Inside a fire nozzle, a baffle stands in the mouth and spreads the water. This part holds it, from a hub in the middle of the water passage.

Distances are from the hub's front face:
- The hub has an M8 hole, 22 mm deep.
- The baffle has a 10 mm bore from 52 to 68.5 mm. At its front lies a recess, 18.5 mm across, for whatever holds it.
- The passage round the stem is 38.1 mm wide and should stay as open as possible.

The water pushes the baffle forward with up to 1.4 kN at 12 bar. The baffle's position sets the spray slit, so it must not shift. The crew takes the baffle off from the front to flush out grit; the stem must stay put when they do. Gritty water; 600 a year.

The stem is a pull rod in gritty water, so it is free-cutting 303 stainless, turned from bar and passivated.

Its body is 12 mm thick and takes a tenth of the passage: 113 of 1,140 mm². A shoulder at the hub's face and another at 52 mm fix the baffle's place by turned lengths alone. The weakest section is the relief behind the M8 thread, 6.2 mm across: 1.4 kN/30 mm² = 46 MPa.

In front, a 9.94 mm spigot centres the baffle. It is tapped M6, 14 mm deep, for a screw and washer that lie in the baffle's recess and come out with one hex key. The spigot is 16.4 mm long, 0.1 mm shorter than the baffle's bore, so that the washer clamps the baffle against its shoulder. At the bore's full 16.5 mm, the washer could land on the spigot and leave the baffle loose. The spigot's length is turned to +0/−0.05 mm; with ±0.05 mm on the bore's, which is asked of the baffle's designer, it always ends 0.05 to 0.2 mm short.

Two flats, 10 mm apart, let a spanner tighten the M8 thread hard, with strong thread locker. The baffle's screw gets a weaker one, so that it turns first.

The model, in OpenSCAD:

```openscad
// Stem. z runs forward along its axis, and the hub's front face lies at z = 186 (VANES_END).

$fn = 96;
eps = 0.01;

BODY_END = 262;
VANES_END = 186;
STEM_R = 6;
STEM_THREAD = 8;
STEM_TAIL = 16;
BAFFLE_Z = BODY_END - 24;
BAFFLE_SEAT = BODY_END - 7.5;
STEM_SPIGOT_R = 5;
SPIGOT_END = BAFFLE_SEAT - 0.1;  // short of the baffle's bore, so that the washer clamps the baffle and not the spigot
STEM_TAP = 14;
STEM_RELIEF = [3.1, VANES_END - 2.5, VANES_END];
STEM_REAR = [
    [STEM_THREAD / 2 - 0.9, VANES_END - STEM_TAIL],
    [STEM_THREAD / 2, VANES_END - STEM_TAIL + 0.9],
    [STEM_THREAD / 2, VANES_END],
    [STEM_R, VANES_END]
];
STEM_FRONT = [
    [STEM_R, BAFFLE_Z],
    [STEM_SPIGOT_R - 0.03, BAFFLE_Z],
    [STEM_SPIGOT_R - 0.03, SPIGOT_END - 0.6],
    [STEM_SPIGOT_R - 0.4, SPIGOT_END]
];
STEM_FLATS = [10, 200, 210];  // across flats, from, to


// The corners closed on the axis.
function filled(points) = concat(
    [[0, points[0][1]]],
    points,
    [[0, points[len(points) - 1][1]]]
);

module band(inner, outer, low, high) {
    translate([inner, low])
        square([outer - inner, high - low]);
}

module stem() {
    difference() {
        rotate_extrude()
            difference() {
                polygon(filled(concat(STEM_REAR, STEM_FRONT)));
                band(STEM_RELIEF[0], STEM_R + 1, STEM_RELIEF[1], STEM_RELIEF[2]);
            }

        translate([0, 0, SPIGOT_END - STEM_TAP])
            cylinder(r = 3, h = STEM_TAP + eps);

        for (a = [0, 180])
            rotate([0, 0, a])
                translate([STEM_FLATS[0] / 2, -STEM_R, STEM_FLATS[1]])
                    cube([2, 2 * STEM_R, STEM_FLATS[2] - STEM_FLATS[1]]);
    }
}

stem();
```
